A patient's calf rests in this part, inside the upright frame of an ankle trainer. Sizes are from the ankle axis, x to the rear and z up.
- Calf up to 100 mm across, on foam 4 mm thick that is glued in later.
- The frame's two side plates are 128.5 apart inside and 3 thick. Each has 3.4 holes at x -36.5, z 187 and 245.5, for M3 x 6 screws from outside.
- Strap slots in those plates, from x -48 to -44, must stay open.
- A gear case hangs behind and swings forward as far as x 41. Leads need some room in front of it.
- A cover closes the frame at z 261, and this part's top edge should be level with it.
- The calf pushes back with about 160 N.

We need 2,000 a year.

A calf is round and the frame is square, so I roll one strip to a half round that fills the width between the plates. It is 128.1 over its sides, which leaves 0.2 each side in bare steel. Powder on this part and on the frame, about 0.08 a face, takes 0.16 of that, so a strip that is rolled a little wide is squeezed in by hand: 1 mm takes about 60 N at its ends. Inside the foam 114 mm remain for a 100 mm calf.

The material is 3 mm S235, laser-cut, rolled, tapped and powder coated with the threads plugged. That thickness gives an M3 screw about six turns, so no nuts sit under the foam, and a 6 mm screw ends just short of the inner face.

Ahead of the half round, each side runs straight for 13.5 mm. The screw holes lie on that flat, 6 mm from the edge, and the edge stops 1.5 behind the strap slots. The back reaches x 35, so the leads keep 6 mm even when the gear case swings forward. The strip is 82 tall, from z 179 to 261, which spreads the 160 N over a good length of calf.

The part in CadQuery (millimetres):

```python
"""Cradle. x is from the ankle axis and y from the frame's middle; z = 0 is the lower edge, 179 above the ankle axis."""

import cadquery as cq

PLATE = 3
CLEAR_W = 120  # inside width of the foot tray, which swings between the frame's side plates
GAP = 1.25  # from the tray's outside to each side plate
TRAY_HALF = CLEAR_W / 2 + PLATE
CALF_IN = TRAY_HALF + GAP
HOUSING_TOP = 261
CRADLE_SCREWS = [(-36.5, 187), (-36.5, 245.5)]
CRADLE_FRONT, CRADLE_X, CRADLE_FOOT, CRADLE_PLAY = -42.5, -29, 179, 0.2
COVER_TOP = HOUSING_TOP
CRADLE_HALF = CALF_IN - CRADLE_PLAY
CRADLE_INNER = CRADLE_HALF - PLATE

CRADLE_H = COVER_TOP - CRADLE_FOOT

cradle = (
    cq.Workplane("XY")
    .moveTo(CRADLE_FRONT, -CRADLE_HALF)
    .lineTo(CRADLE_X, -CRADLE_HALF)
    .threePointArc((CRADLE_X + CRADLE_HALF, 0), (CRADLE_X, CRADLE_HALF))
    .lineTo(CRADLE_FRONT, CRADLE_HALF)
    .lineTo(CRADLE_FRONT, CRADLE_INNER)
    .lineTo(CRADLE_X, CRADLE_INNER)
    .threePointArc((CRADLE_X + CRADLE_INNER, 0), (CRADLE_X, -CRADLE_INNER))
    .lineTo(CRADLE_FRONT, -CRADLE_INNER)
    .close()
    .extrude(CRADLE_H)
)

screws = (
    cq.Workplane("XZ")
    .pushPoints([(x, z - CRADLE_FOOT) for x, z in CRADLE_SCREWS])
    .circle(3 / 2)
    .extrude(CALF_IN, both=True)
)

result = cradle.cut(screws)
```
